In a sewer crawler this axle takes 6 N m at most from a gearbox inside the hull, turns a wheel outside it, and drives a sprocket for the other wheel on that side; 400 are needed a year. Measured outward from the hull's side face, two pressed-on 6001 bearings (12 × 28 × 8 mm, inner ring 17.1 mm outside) lie at −12.5 to −4.5 and −0.5 to 7.5, an O-ring at 10.1, a 12 × 22 × 7 lip seal at 12.2 to 19.2, and the wheel's 12 mm bore at 20.5 to 32.5, held by an M5 screw from outside. Inboard follow a 2 mm spacer, the sprocket's 12 mm bore at −14.5 to −29.5, and from −33.5 to −75 the gearbox's 10 mm bore with a flat, 9 mm across, and a set screw at −37.25; wheel and sprocket have 4 mm keyways, the wheel may carry 92 N at 23.5, with as much sideways at its 65 mm radius, and grit and sewage reach the seal.

Everything sits in a row on one line, so the axle is turned from 304 bar, which stands the sewage. 304 is soft under a seal lip, so the seal track is ground and hard-chromed.

A 15.5 mm collar, 4 mm wide, separates the bearings and stays below their 17.1 mm inner rings. The bearing seats are 12.01 mm for the press fit. The rest of the 12 mm length is 11.96 mm, so a bearing slides over the seal track without marking it.

A circlip groove at −29.5 holds the sprocket. The stub reaches −66, with its flat 9 mm across. Counting only the 9 mm circle inside the flat, 6 N m gives 42 MPa in shear.

The wheel's key carries 6 N m/6 mm = 1,000 N on 6 × 1.5 mm of straight flank, 111 MPa, which an aluminium hub stands. Its keyway lies over the M5 thread and leaves 1 mm of metal between them. Bending stays low: 92 N × 20 mm from the weight and 92 N × 65 mm from the side add up to 7.8 N m, which gives 46 MPa in the full 12 mm section.

The part in build123d (millimetres):

```python
"""Drive axle."""

from build123d import *

PITCH = {2: 0.4, 2.5: 0.45, 3: 0.5, 4: 0.7, 5: 0.8}
LEAD_IN = 0.5
WHEEL_FACE = 98.5
BOSS_L = 20
AXLE_SEAT = 12
TUB_W = 116
AXLE_D, JOURNAL, TRACK_D, COLLAR_D, STUB_D, STUB_FLAT = 12, 12.01, 11.96, 15.5, 10, 9  # journals k6; the bearings slip over the seals' track
B6001 = (12, 17.1, 28, 8)
OUTER_BEARING, INNER_BEARING = -0.5, -12.5  # their inner faces
CLIP_12 = 11.5
CLIP_12_SLOT = 1.1
WHEEL_TAP = (5, 9.5)
KEY_B = 4
KEY_L = 10
KEY_SHAFT = 2.5
WHEEL_Z = WHEEL_FACE - TUB_W / 2
AXLE_END = WHEEL_Z - BOSS_L + AXLE_SEAT
AXLE_TAIL, STUB_END = -32.5, -66
KEYS_Z = (AXLE_END - 1.2 - KEY_L / 2, -22)
SPROCKET_L = 15
SPACER_L = 2
DOWN = (Align.CENTER, Align.CENTER, Align.MAX)


def thread_depth(tap):
    return tap[1] + 1.5 * PITCH[tap[0]]


def drill_depth(tap):
    return tap[1] + 3 * PITCH[tap[0]]


def bored(diameter, depth):
    Cylinder(diameter / 2, depth, align=DOWN, mode=Mode.SUBTRACT)


def tapped(tap):
    bored(tap[0], thread_depth(tap))
    bored(tap[0] - PITCH[tap[0]], drill_depth(tap))


def section_of(points):
    """Half the section of a round piece, from (radius, z)."""
    with BuildSketch(Plane.XZ) as section:
        with BuildLine():
            Polyline(*points, close=True)
        make_face()
    return section.sketch


BEARING_STOP = OUTER_BEARING + B6001[3]
AXLE_OUTER = [(AXLE_D / 2 - 0.9, AXLE_END), (TRACK_D / 2, AXLE_END - 1), (TRACK_D / 2, BEARING_STOP + 1),
              (JOURNAL / 2, BEARING_STOP + 0.5), (JOURNAL / 2, OUTER_BEARING), (COLLAR_D / 2, OUTER_BEARING)]
CLIP_12_Z = INNER_BEARING - SPACER_L - SPROCKET_L


def axle_inner(driven):
    stub = [(STUB_D / 2 - 2 * LEAD_IN, STUB_END), (STUB_D / 2 - 0.02, STUB_END + 3 * LEAD_IN), (STUB_D / 2 - 0.02, AXLE_TAIL)] if driven else []
    return [*stub, (AXLE_D / 2 - LEAD_IN, AXLE_TAIL), (TRACK_D / 2, AXLE_TAIL + LEAD_IN), (TRACK_D / 2, INNER_BEARING - 1),
            (JOURNAL / 2, INNER_BEARING - 0.5), (JOURNAL / 2, INNER_BEARING + B6001[3]), (COLLAR_D / 2, INNER_BEARING + B6001[3])]


def axle_keyway(z):
    with BuildSketch(Plane.YZ.offset(AXLE_D / 2 - KEY_SHAFT)) as slot:
        with Locations((0, z)):
            SlotOverall(KEY_L, KEY_B, rotation=90)
    return slot.sketch


driven = True

inner = axle_inner(driven)
with BuildPart() as axle:
    revolve(section_of([(0, inner[0][1]), *inner, *AXLE_OUTER[::-1], (0, AXLE_END)]), Axis.Z)
    with BuildSketch(Plane.XY.offset(CLIP_12_Z)):
        Circle(AXLE_D)
        Circle(CLIP_12 / 2, mode=Mode.SUBTRACT)
    extrude(amount=-CLIP_12_SLOT, mode=Mode.SUBTRACT)
    for z in KEYS_Z:
        extrude(axle_keyway(z), amount=KEY_B, mode=Mode.SUBTRACT)
    with Locations((0, 0, AXLE_END)):
        tapped(WHEEL_TAP)
    if driven:
        with Locations((STUB_FLAT - STUB_D / 2, 0, AXLE_TAIL - 0.5)):
            Box(STUB_D, STUB_D, AXLE_TAIL - STUB_END, align=(Align.MIN, Align.CENTER, Align.MAX), mode=Mode.SUBTRACT)

result = axle.part
```
